Shoulder and elbow of a robot's arm each have a small worm gear in a greased case. The case is open on one side; this part closes it and holds the upper bearing of the wheel's hollow hub.

Datum: the case's open face, z outward.
- Case: bore 24 mm, outside radius 17 mm, three M2 threads on a radius of 14.5 mm at -20, 90 and 200°.
- Bearing: sealed 6701 (12 × 18 × 4), from z = -3 to +1. It must run true with the case's bore.
- Hub: 12 mm across, ending at z = 2; it turns at up to 500 rpm, and cables pass through it.
- The wheel's teeth end at z = -5.
- Worm: 12 mm across its thread; its axis passes 15 mm beside the hub's, at z = -8.
- Bearing load: below 50 N.
- 80 a year.

What counts is that the bearing runs true with the case, or the worm's mesh changes as the wheel turns. So a spigot of 23.97 mm centres the part in the 24 mm bore, and spigot and bearing seat are turned in one chucking.

The load is small, so 6061 is enough, and the flange needs only 2 mm: 34 mm across, flush with the case.

The seat is 18.02 mm wide and 4.05 mm deep. The bearing slides in, and a lip with a 16 mm hole keeps it from moving outward while the 12 mm hub turns freely in it. The sealed bearing itself closes the gap against the grease.

The whole part reaches 3 mm into the case and stays 2 mm off the teeth. Its last millimetre is reduced to 21 mm, which leaves 0.85 mm to the worm's thread; at full width it would touch. Three 2.4 mm holes take the M2 screws.

The model, in build123d:

```python
"""Gear case cap. Here z = 0 is the middle of the wheel, and the case's open face is at z = 8."""

from math import cos, radians, sin
from build123d import *

GEAR_CASE_R = 17
GEAR_CASE_T = 8
GEAR_ROOM = 24
GEAR_CAP_Z = 10
GEAR_CAP_R = 14.5
HUB_BEARINGS = (-8, 5)
CLEAR = {2: 2.4, 2.5: 2.9, 3: 3.4, 4: 4.5, 5: 5.5, 6: 6.6, 8: 9}
Y = Vector(0, 1, 0)
Z = Vector(0, 0, 1)
CUT = Mode.SUBTRACT


def polar(r, angle, at=(0, 0)):
    return at[0] + r * cos(radians(angle)), at[1] + r * sin(radians(angle))


def at_z(z, points):
    return [(u, v, z) for u, v in points]


def outline(points, r=0):
    """A polygon with all corners rounded to r."""
    if sum(a[0] * b[1] - a[1] * b[0] for a, b in zip(points, [*points[1:], points[0]])) < 0:
        points = points[::-1]
    with BuildSketch(mode=Mode.PRIVATE) as s:
        Polygon(*points, align=None)
        if r:
            fillet(s.vertices(), r)
    return s.sketch


def eased(profile, edge=0.4):
    """A profile of (diameter, place along the axis), with a lead-in on each square outer corner."""
    points = [Vector(d / 2, z) for d, z in profile]
    hand = sum(a.cross(b).Z for a, b in zip(points, [*points[1:], points[0]]))
    broken = []
    for before, p, after in zip([points[-1], *points], points, [*points[1:], points[0]]):
        a, b = p - before, after - p
        square = edge and p.X > 0 and abs(a.dot(b)) < 1e-6 and a.cross(b).Z * hand > 0 and min(a.length, b.length) > 2.2 * edge
        broken += [p - a.normalized() * edge, p + b.normalized() * edge] if square else [p]
    return [(2 * p.X, p.Y) for p in broken]


def turned(profile, edge=0.4, axis=Z):
    plane = Plane.XZ if axis == Z else Plane((0, 0, 0), x_dir=Y, z_dir=-Z)
    revolve(outline([(d / 2, z) for d, z in eased(profile, edge)]).moved(plane.location).faces(), Axis((0, 0, 0), axis))


def stepped(start, steps, bore=0):
    """A profile from steps (diameter, where it ends); bore is one diameter, or steps likewise."""
    def side(rows):
        return [p for (d, z), z0 in zip(rows, [start, *[z for _, z in rows]]) for p in ((d, z0), (d, z))]
    return side(steps) + side(bore if isinstance(bore, list) else [(bore, steps[-1][1])])[::-1]


def sink(points, way, profile, mode=CUT):
    """A round feature at each point: profile is (diameter, depth along way)."""
    rim = Wire.make_polygon([(0, 0, profile[0][1]), *[(d / 2, 0, z) for d, z in profile], *([(0, 0, profile[-1][1])] if profile[-1][0] else [])])
    tool = Solid.revolve(Face(rim), 360, Axis.Z)
    with Locations(*[Plane(p, z_dir=way) for p in points]):
        add(tool, mode=mode)


def drill(points, way, d, depth):
    sink(points, way, [(d, 0), (d, depth)])


GEAR_CAP_SCREWS = [polar(GEAR_CAP_R, a) for a in (-20, 90, 200)]

low = HUB_BEARINGS[1]
with BuildPart() as p:
    turned(stepped(low, [(21, low + 1), (GEAR_ROOM - 0.03, GEAR_CASE_T), (2 * GEAR_CASE_R, GEAR_CAP_Z)], [(18.02, low + 4.05), (16, GEAR_CAP_Z)]), 0.3)
    drill(at_z(GEAR_CAP_Z, GEAR_CAP_SCREWS), -Z, CLEAR[2], GEAR_CAP_Z - GEAR_CASE_T)

result = p.part
```
